The toothed strip that lifts a tripod's column lies in a slot along it. Datum: column axis, height 0 at the column's foot.

The column is 23 mm in diameter and 384 mm long. The slot's back is 6 mm from the axis and 14.2 mm wide; its sides close in by 16° each toward the outside. Reliefs in its back corners, along its full length, widen it to 14.9 mm over the first 1 mm outward from the back and clear the strip's gate and flash. A plug shuts the slot's top. At the foot a stop plate is screwed on round a central boss of 15.2 mm diameter. Beside the boss it has a recess 2.5 mm deep, starting 4.5 mm from the axis and reaching 9.7 mm to either side.

The driving pinion has 15 teeth of module 0.9 with 25° pressure angle, is 11 mm wide, and turns 15.3 mm from the column's axis. We want 0.25 mm of backlash.

Lifting takes 113 N at the teeth, and 390 N if somebody forces the crank. The column must be lifted from its foot. Expect damp; 30,000 a year.

Lifting pulls the strip between the pinion and the column's foot, so it ends in a heel that reaches under the foot. The heel is 2.5 mm thick, as deep as the stop's recess, and curves round its boss. It bears on roughly 13 mm², an estimate: 9 MPa in use and 30 MPa when forced. The tooth roots are worked harder still.

Glass-filled nylon, injection moulded, gives teeth and heel in one shot. The strip's sides follow the slot, 13.5 mm wide at the back. Behind the tooth roots 1.4 mm remains, about 19 mm², so 390 N pulls with 20 MPa. The 25° flanks leave each tooth 2.3 mm thick at its root. If one tooth takes the whole force at its tip, 2.03 mm up and over the pinion's 11 mm, its root bends at 6 × 113 × 2.03 ÷ (11 × 2.34²) = 23 MPa in use and 79 MPa when forced. Damp glass-filled nylon breaks at about 100 MPa, so the teeth hold, but with little to spare when forced.

The pitch line lies 15.3 − 6.75 = 8.55 mm from the column's axis. The strip is 382 mm long above the foot, which leaves 2 mm, or 0.5%, to swell in the damp. A strip this thin will come out bowed, but the slot holds it straight.

CAD program (CadQuery, mm):

```python
"""Rack. In the column's coordinates. The stop clamps its heel to the column's foot; at the top it has room to swell, and its teeth run out."""

from math import pi, radians, tan
import cadquery as cq

RISE = 37.5
CRANK_TILT = 40
HUB_LOW = -19
COVER_TOP = 35
COLUMN_D = 23
STROKE = 330
COLUMN_L = STROKE + COVER_TOP - HUB_LOW
COLUMN_LOW = COVER_TOP + RISE - COLUMN_L
MODULE = 0.9
FLANK = 25
TEETH = 15
BACKLASH = 0.25
LIFT = pi * MODULE * TEETH / 360  # mm a degree of the crank
RACK_BACK, RACK_LINE, RACK_W, DOVETAIL = 6, 8.55, 14, 16
RACK_SWELL = 2
RACK_EDGE = 6.75
HEEL_AT = 4.6
HEEL_TOE = 9.5
HEEL_H = 2.5
CRANK_Z = 18
STOP_BOSS = 15.2


def dovetail(play):
    lean = 6 * tan(radians(DOVETAIL))
    back, half = RACK_BACK - play / 3, RACK_W / 2 + play
    return cq.Workplane("XY").polyline(
        [(back, -half), (back + 6, lean - half), (back + 6, half - lean), (back, half)]
    ).close()


pitch, flank, length = pi * MODULE, tan(radians(FLANK)), COLUMN_L - RACK_SWELL
tip, root = RACK_LINE + MODULE, RACK_LINE - 1.25 * MODULE
first = (CRANK_Z - COLUMN_LOW + LIFT * (270 - CRANK_TILT)) % pitch + pitch  # in mesh with the pinion
gap = lambda x: pitch / 4 + BACKLASH / 4 + (x - RACK_LINE) * flank
teeth = [(x, first + k * pitch + side * gap(x)) for k in range(int((length - first) / pitch) + 1)
         for x, side in ((tip, -1), (root, -1), (root, 1), (tip, 1))][:-2]

rack = (
    cq.Workplane("XZ")
    .polyline([(RACK_BACK, 0), (tip, 0), *teeth, (root, length), (RACK_BACK, length)])
    .close()
    .extrude(RACK_EDGE, both=True)
    .intersect(dovetail(0).extrude(COLUMN_L, both=True))
)

# the heel reaches under the column round the stop's boss; its long toe is on the side away from the gate
heel = (
    cq.Workplane("XY")
    .circle(COLUMN_D / 2)
    .circle(STOP_BOSS / 2 + 0.1)
    .extrude(-HEEL_H)
    .intersect(
        cq.Workplane("XY")
        .box(tip - HEEL_AT, HEEL_TOE + RACK_EDGE, HEEL_H, centered=False)
        .translate((HEEL_AT, -HEEL_TOE, -HEEL_H))
    )
)

result = rack.union(heel)
```
